Users of a robot arm plug their gripper in on top of the forearm. This part closes the opening there and carries the connections.

From the opening's centre, with x along the forearm:

- Opening 84 × 46 mm; flat seat 108 × 68 mm round it.
- M3 threads at x ±46, y ±27. A foam seal lies in its own recess within them.
- One 18-pole socket: M18 thread, 22 mm head outside, 22 mm nut inside.
- Two air unions for 6 mm hose: M12 thread, 15 mm heads, 14 mm nuts.
- Inside, an angle that holds the cable bundle is screwed on with two M4 screws 18 mm apart. The screws are centred at x −26, y 0, and their line is turned from the y direction by 30°, clockwise seen from outside.
- A plug may be pulled with 100 N.
- IP40, visible, handled daily.

The yearly quantity is 1,500.

Everything here passes through one flat face, so a laser-cut plate is enough. I take 2 mm 5052-H32: it is light at the end of the arm, and paint matches it to the forearm.

At 104 × 66 mm with 5 mm corners, it stays 1 to 2 mm inside the seat. It rests on metal at the screws, so the recess alone sets the seal's squeeze.

The socket's 18.4 mm hole is at x 2. The unions' 12.4 mm holes are at x 30, y ±10, which leaves 5 mm between their heads. Between the socket's nut and theirs about 9 mm remains for a spanner. The other end is left to the cable angle, whose two 4.5 mm holes are turned by 30°.

Only the four corner screws hold the plate against a 100 N pull. Over the 92 mm between them along the forearm, it bends with 100 × 92 / 4 = 2.3 N m. Beside the socket's hole, 66 − 18.4 = 47.6 mm of the width carries this, so the stress is 2,300 / 32 = 72 MPa, less than half the yield strength of about 160 MPa.

The model, in CadQuery:

```python
"""Service plate."""

import math
import cadquery as cq

METRIC_CLEAR = {3: 3.4, 4: 4.5}
SERVICE_L, SERVICE_W, SERVICE_T = 104, 66, 2
SERVICE_SCREWS = [(x, y) for x in (-46, 46) for y in (-27, 27)]
SERVICE_SOCKET, SERVICE_UNIONS = (2, 0), [(30, -10), (30, 10)]
SERVICE_BRACKET, SERVICE_BRACKET_TURN = -26, -30
BRACKET_PITCH = 18
BULKHEADS = {"Tool socket": (18, 22, 10, 12), "Air union": (12, 15, 5, 14)}  # thread, head, outside, inside


def turned(points, angle):
    """Points turned about the origin."""
    c, s = math.cos(math.radians(angle)), math.sin(math.radians(angle))
    return [(x * c - y * s, x * s + y * c) for x, y in points]


BRACKET_HOLES = [(0, -BRACKET_PITCH / 2), (0, BRACKET_PITCH / 2)]

result = (
    cq.Workplane("XY")
    .box(SERVICE_L, SERVICE_W, SERVICE_T, centered=(True, True, False))
    .edges("|Z")
    .fillet(5)
    .faces(">Z")
    .workplane(origin=(0, 0, SERVICE_T))
    .pushPoints(SERVICE_SCREWS)
    .hole(METRIC_CLEAR[3])
    .pushPoints([SERVICE_SOCKET])
    .hole(BULKHEADS["Tool socket"][0] + 0.4)
    .pushPoints(SERVICE_UNIONS)
    .hole(BULKHEADS["Air union"][0] + 0.4)
    .pushPoints([(SERVICE_BRACKET + x, y) for x, y in turned(BRACKET_HOLES, SERVICE_BRACKET_TURN)])
    .hole(METRIC_CLEAR[4])
)
```
